Please design the large gear that steers a floor scrubber's front wheel. It is clamped under the turning half of a bearing ring: 90 mm bore, 147.8 mm outside, with the fixed half starting at 148 mm. Twelve M8 screws on a 112 mm circle, the first at 15 degrees, come down through the ring and the gear into the wheel's fork.

Take the ring's lower face as datum. The fork, with a 2 mm guard disc on top, begins 26 mm below it. The pinion has 20 teeth of module 3, 20 degrees, on an axis 150 mm away; its teeth run from 20 mm below the datum to 4 mm above. A guard leaves 127 mm of radius. A bundle of leads about 40 mm across passes down the middle and enters at a slant. The gear turns 135 degrees each way at 60 degrees a second, with 240 N m at peak. Greased, in damp air. One per machine, 300 a year.

A centre distance of 150 mm with a 20-tooth pinion of module 3 leaves 80 teeth: a 240 mm pitch circle, 246 mm over the tips, 4 mm inside the guard. At 240 N m the tooth force is 2,000 N. The teeth are 24 mm wide and share 18 mm with the pinion, which gives about 86 MPa at their roots. C45 bears that easily; the teeth are induction hardened against wear, since the gear works back and forth over the same part of its rim.

The blank is turned and the teeth hobbed. A boss 2 mm high and 136 mm across touches only the ring's turning half and keeps the rim off the fixed one. Above it a spigot of 89.94 mm centres the gear in the ring's bore. The 70 mm hole passes the leads with room to spare and leaves a 10 mm wall in the spigot; its edges are chamfered for them. The twelve screw holes are 9 mm.

The part in FreeCAD (millimetres):

```python
"""Swivel gear. z = 0 is its lower face, on the guard disc; the ring's lower face, the brief's datum, is at z = 26."""

import math
import FreeCAD as App
import Part
from FreeCAD import Vector

RING_ID = 90
RING_PCI = 112
RING_SCREWS = 12
MODULE = 3
GEAR_TEETH = 80
GEAR_W = 24
GEAR_BOSS = 2
BACKLASH = 0.2
CABLE_BORE = 70
CLEAR = {3: 3.4, 4: 4.5, 5: 5.5, 6: 6.6, 8: 9, 10: 11, 12: 13.5}


def sin(degrees):
    return math.sin(math.radians(degrees))


def cos(degrees):
    return math.cos(math.radians(degrees))


def circle_of(d, count, start=0):
    return [(d / 2 * cos(start + 360 * k / count), d / 2 * sin(start + 360 * k / count)) for k in range(count)]


def teeth(count):
    """An involute spur gear's face, with a tooth on +x."""
    pitch_r = MODULE * count / 2
    base_r, root_r, tip_r = pitch_r * cos(20), pitch_r - 1.25 * MODULE, pitch_r + MODULE

    def involute(r):
        a = math.acos(min(base_r / r, 1))
        return math.degrees(math.tan(a) - a)

    def half(r):
        return 90 / count - math.degrees(BACKLASH / 2 / pitch_r) + involute(pitch_r) - involute(r)

    low = max(base_r, root_r + 0.2 * MODULE)
    flank = [(low, half(low)), (pitch_r, half(pitch_r)), (tip_r, half(tip_r))]
    foot, edges = half(low) + math.degrees(0.1 * MODULE / root_r) * (low > base_r), []
    for k in range(count):
        def at(r, a):
            return Vector(r * cos(a + 360 * k / count), r * sin(a + 360 * k / count), 0)

        up, down = [at(r, -a) for r, a in flank], [at(r, a) for r, a in reversed(flank)]
        edges += [
            Part.makeLine(at(root_r, -foot), up[0]),
            Part.Arc(*up).toShape(),
            Part.makeLine(up[2], down[0]),
            Part.Arc(*down).toShape(),
            Part.makeLine(down[2], at(root_r, foot)),
            Part.makeLine(at(root_r, foot), at(root_r, 360 / count - foot)),
        ]
    return Part.Face(Part.Wire(edges))


def gear_blank():
    # the rim stands clear of the teeth's tips
    r, top = MODULE * (GEAR_TEETH / 2 + 2), GEAR_W + GEAR_BOSS
    points = [(68, GEAR_W + 1), (68, top), (RING_ID / 2 - 0.03, top), (RING_ID / 2 - 0.03, top + 4), (RING_ID / 2 - 1, top + 5),
              (CABLE_BORE / 2 + 2, top + 5), (CABLE_BORE / 2, top + 3), (CABLE_BORE / 2, 2), (CABLE_BORE / 2 + 2, 0),
              (r, 0), (r, GEAR_W), (69, GEAR_W)]
    points = [Vector(x, 0, z) for x, z in points]
    # 1 mm fillet at the foot of the boss
    middle = Vector(69 - cos(45), 0, GEAR_W + 1 - sin(45))
    fillet = Part.Arc(points[-1], middle, points[0]).toShape()
    face = Part.Face(Part.Wire(Part.makePolygon(points).Edges + [fillet]))
    return face.revolve(Vector(0, 0, 0), Vector(0, 0, 1), 360)


gear = teeth(GEAR_TEETH).extrude(Vector(0, 0, GEAR_W + GEAR_BOSS + 5))
gear = gear.common(gear_blank())
holes = [Part.makeCylinder(CLEAR[8] / 2, GEAR_W + GEAR_BOSS + 2, Vector(x, y, -1))
         for x, y in circle_of(RING_PCI, RING_SCREWS, 180 / RING_SCREWS)]
gear = gear.cut(holes)

result = gear
Part.show(result)
```
